- The flat bed under a picture that a machine-held brush paints with up to 3 N.
- Datum: the machine's middle and the plate's underside.
- Posts with M3 threads carry it at x = -25 and 231, y = ±210. Levelling screw heads bear on its underside at x = -138, -115, 86 and 136, y = ±210.
- On it lies a 1 mm cloth, from x = -145 to 345, and on that a 2 mm clear sheet, from x = -160 to 320. Both reach from y = -225 to 225.
- The sheet is located by two pins, 4 m6 x 6 mm, at x = -150, y = ±150. They must not stand above the sheet.
- Room: x = ±375, y = ±229. Moving parts pass 8 mm above the underside.
- Wet paint. One a year.

The plate must support the whole sheet, stay under the moving parts and hold two pins. Aluminium 5052-H32 sheet, 3 mm thick, does this. Plate, cloth and sheet add up to 6 mm: the 6 mm pins end flush, and 2 mm stays free above.

Across the 420 mm between its supports the plate sags about 0.3 mm under itself and the sheet.

It is laser cut to 505 x 450 mm with 5 mm corners, from x = -160 to 345, so that it carries both cloth and sheet. That leaves 4 mm to the side limits. Four holes are countersunk for M3, so that the screw heads lie flush under the cloth.

The pin holes are reamed to 3.98 mm after cutting. In a plate this thin, only a firm press holds the pins. Black anodising resists the paint.

The part in CadQuery (millimetres):

```python
"""Bed plate."""

import cadquery as cq

SIDES = (-1, 1)
CLEARANCE = {3: 3.4, 4: 4.5, 5: 5.5, 6: 6.6, 8: 9}
SINK = 2.24  # ISO 10642 head, in diameters
DOWEL_D = 4
BED_BAR_Y = 197.5
BED_X0, BED_X1, BED_W, BED_T, BED_CORNER = -160, 345, 450, 3, 5
BED_POST_X = (-25, 231)
BED_POST_OUT = 12.5
BED_POSTS = [(x, s * (BED_BAR_Y + BED_POST_OUT)) for x in BED_POST_X for s in SIDES]
SHEET_PINS = [(BED_X0 + 10, s * 150) for s in SIDES]  # register pins, flush with the sheet
SHEET_PIN_SEAT = DOWEL_D - 0.02  # reamed small: the press alone holds an m6 pin in the thin plate

plate = (
    cq.Workplane("XY")
    .box(BED_X1 - BED_X0, BED_W, BED_T, centered=(True, True, False))
    .translate(((BED_X0 + BED_X1) / 2, 0, 0))
    .edges("|Z")
    .fillet(BED_CORNER)
    .faces(">Z")
    .workplane(origin=(0, 0, BED_T))
    .pushPoints(BED_POSTS)
    .cskHole(CLEARANCE[3], SINK * 3, 90)
    .faces(">Z")
    .workplane(origin=(0, 0, BED_T))
    .pushPoints(SHEET_PINS)
    .hole(SHEET_PIN_SEAT)
)

result = plate
```
